On each side of a tracked robot, the drive sprocket's overhung axle needs its free end tied to a fixed post beside it; that makes ten of these ties a year. Axle and post are both 20 mm across, 115 mm apart between centres, with end faces in one plane and an M8 thread in each, and about 0.5 kN passes between them when the belt jams. A flat steel guard lies on the tie's outer face and is screwed to it at 38 and 83 mm from the axle's centre, towards the post, and mud and stones reach everything.

Both end faces lie in one plane, so a flat link does the job: laser cut from S235, drilled and powder coated. Strength hardly matters. At the countersunk hole about 228 mm² is left, and 0.5 kN makes 2 MPa there.

The screws set the sizes instead. The guard has to lie flat, so both M8 heads are countersunk. They are 5 mm deep, and 8 mm plate leaves 3 mm of metal under them. The same 8 mm gives the guard's two M6 threads enough length, with no nuts behind. The link is 40 mm wide with fully round ends, which leaves 11 mm round each 18 mm head and covers the ends of axle and post.

CAD program (build123d, mm):

```python
"""Axle stay."""

import math
from build123d import *

CLEAR = {3: 3.4, 4: 4.5, 5: 5.5, 6: 6.6, 8: 9, 10: 11}
SUNK_HEAD = {3: (6.72, 1.86, 2), 4: (8.96, 2.48, 2.5), 5: (11.2, 3.1, 3), 6: (13.44, 3.72, 4), 8: (17.92, 4.96, 5)}  # ISO 10642
STAY_POST_X = 115
STAY_T = 8
STAY_W = 40
GUARD_SCREWS = [(38, 0), (83, 0)]
DOWN = (Align.CENTER, Align.CENTER, Align.MAX)


def polar(radius, angle, centre=(0, 0)):
    return centre[0] + radius * math.cos(math.radians(angle)), centre[1] + radius * math.sin(math.radians(angle))


def spots(points, z=0):
    return [Pos(x, y, z) for x, y in points]


def raised(places, z):
    return [p * Pos(0, 0, z) for p in places]


def face_up(edges):
    face = Face(Wire.combine(edges)[0])
    return face if face.normal_at().Z > 0 else -face


def tangents(wheels):
    """For circles (x, y, radius) in anticlockwise order: the angle at which a taut band meets each, and its wrap."""
    leaves = [math.degrees(math.atan2(b[1] - a[1], b[0] - a[0]) - math.acos((a[2] - b[2]) / math.dist(a[:2], b[:2]))) for a, b in zip(wheels, wheels[1:] + wheels[:1])]
    return [(leaves[k - 1], (leaves[k] - leaves[k - 1]) % 360) for k in range(len(wheels))]


def wrapped(wheels, more=0):
    """The face inside a taut band round these circles."""
    arcs = [[polar(w[2] + more, meets + wrap * f, w) for f in (0, 0.5, 1)] for w, (meets, wrap) in zip(wheels, tangents(wheels))]
    return face_up([Edge.make_three_point_arc(*a) for a in arcs] + [Edge.make_line(a[2], b[0]) for a, b in zip(arcs, arcs[1:] + arcs[:1])])


def drill(places, d, depth):
    """Holes that go down from each place."""
    with Locations(*places):
        Cylinder(d / 2, depth, align=DOWN, mode=Mode.SUBTRACT)


def countersink(places, m, depth):
    across, high, _ = SUNK_HEAD[m]
    drill(places, CLEAR[m], depth)
    with Locations(*raised(places, 0.2)):
        Cone(m / 2, across / 2 + 0.2, high + 0.2, align=DOWN, mode=Mode.SUBTRACT)


with BuildPart() as stay:
    extrude(wrapped([(0, 0, STAY_W / 2), (STAY_POST_X, 0, STAY_W / 2)]), STAY_T)
    countersink(spots([(0, 0), (STAY_POST_X, 0)], STAY_T), 8, STAY_T)
    drill(spots(GUARD_SCREWS, STAY_T), 6, STAY_T)

result = stay.part
```
